A robot's lifting column has two service openings, front and back, and each needs a removable cover. The column is 250 mm in diameter and slides through a ring with only 1 mm of air round it, so nothing may stand proud. Round the openings it is reduced to 244 mm over a height of 350 mm, with a wall 7.7 mm thick that can take threads. Each opening is 140 mm wide and 266 mm tall, and begins 41 mm above the foot of the reduced part. The cover bears no load but must keep wear particles inside, and it comes off from its own side with the lift raised. The yearly need is 40.

The step in the column is 3 mm deep, so 3 mm sheet fills it flush. I take aluminium 5052-H32, which rolls without cracking, laser cut flat and then rolled to an outside diameter of 250 mm.

Each cover goes half way round. Two of them then fill the whole step, and the ring sees one continuous cylinder with no filler pieces. They meet with a gap of about 0.65 mm, and the height of 349.4 mm leaves 0.3 mm at top and bottom, enough for rolling and anodising.

Eight countersunk M3 screws hold it. Three are along each of the top and bottom edges, at the middle and 80° to each side, and one is half way up each side. None falls on the opening. The side rows sit close to the ends, where a rolled sheet springs open most. The countersinks are 1.7 mm deep, so the heads sit flush and a cylindrical land remains under them.

The part in build123d (millimetres):

```python
"""Hatch shell."""

import math
from build123d import *

def polar(radius, angle, centre=(0, 0)):
    return centre[0] + radius * math.cos(math.radians(angle)), centre[1] + radius * math.sin(math.radians(angle))


CLEARANCE = {3: 3.4, 4: 4.5, 5: 5.5, 6: 6.6, 8: 9, 10: 11}
COUNTERSINK = {3: 6.72, 4: 8.96}  # ISO 10642
LID_GAP = 0.3
COLUMN_D = 250
WAIST = (48, 398)
SHELL_T = 3
SHELL_GAP = 0.15
SHELL_H = WAIST[1] - WAIST[0] - 2 * LID_GAP
HATCH_SCREWS = [(angle, z) for angle in (-80, 0, 80) for z in (12, SHELL_H - 12)] + [(angle, SHELL_H / 2) for angle in (-80, 80)]


def sector(radius, start, end, width, corner=0):
    """A piece of a ring."""
    outer, inner = ([polar(radius + side * width / 2, a) for a in (start, (start + end) / 2, end)] for side in (1, -1))
    with BuildSketch() as plan:
        with BuildLine():
            ThreePointArc(*outer)
            Line(outer[2], inner[2])
            ThreePointArc(*inner[::-1])
            Line(inner[0], outer[0])
        make_face()
        if corner:
            fillet(plan.vertices(), corner)
    return plan.sketch


def pad(sketch, start, end, plane=Plane.XY, mode=Mode.ADD):
    extrude(plane.offset(start) * sketch, amount=end - start, dir=plane.z_dir, mode=mode)


def facing_x(x, way, points):
    return [Pos(x, y, z) * Rot(0, 90 * way, 0) for y, z in points]


def radial(radius, angle, z):
    return [Rot(0, 0, angle) * spot for spot in facing_x(radius, 1, [(0, z)])]


def sink(spots, *section):
    """A round hole through (radius, depth) corners at each spot."""
    corners = [(0, 0, 0)] + [(r, 0, -depth) for r, depth in section]
    tool = Solid.revolve(Face(Wire.make_polygon(corners)), 360, Axis.Z)
    with Locations(*spots):
        add(tool, mode=Mode.SUBTRACT)


def countersink_round(spots, depth, size=3):
    """In a round wall, where the cone is carried on into the air."""
    r, mouth = CLEARANCE[size] / 2, COUNTERSINK[size] / 2 + 1
    sink([spot * Pos(0, 0, 1) for spot in spots], (mouth, 0), (r, mouth - r), (r, depth + 2), (0, depth + 2))


def hatch_screws(diameter):
    return [spot for angle, z in HATCH_SCREWS for spot in radial(diameter / 2, angle, z)]


with BuildPart() as part:
    pad(sector((COLUMN_D - SHELL_T) / 2, SHELL_GAP - 90, 90 - SHELL_GAP, SHELL_T), 0, SHELL_H)
    countersink_round(hatch_screws(COLUMN_D), SHELL_T)

result = part.part
```
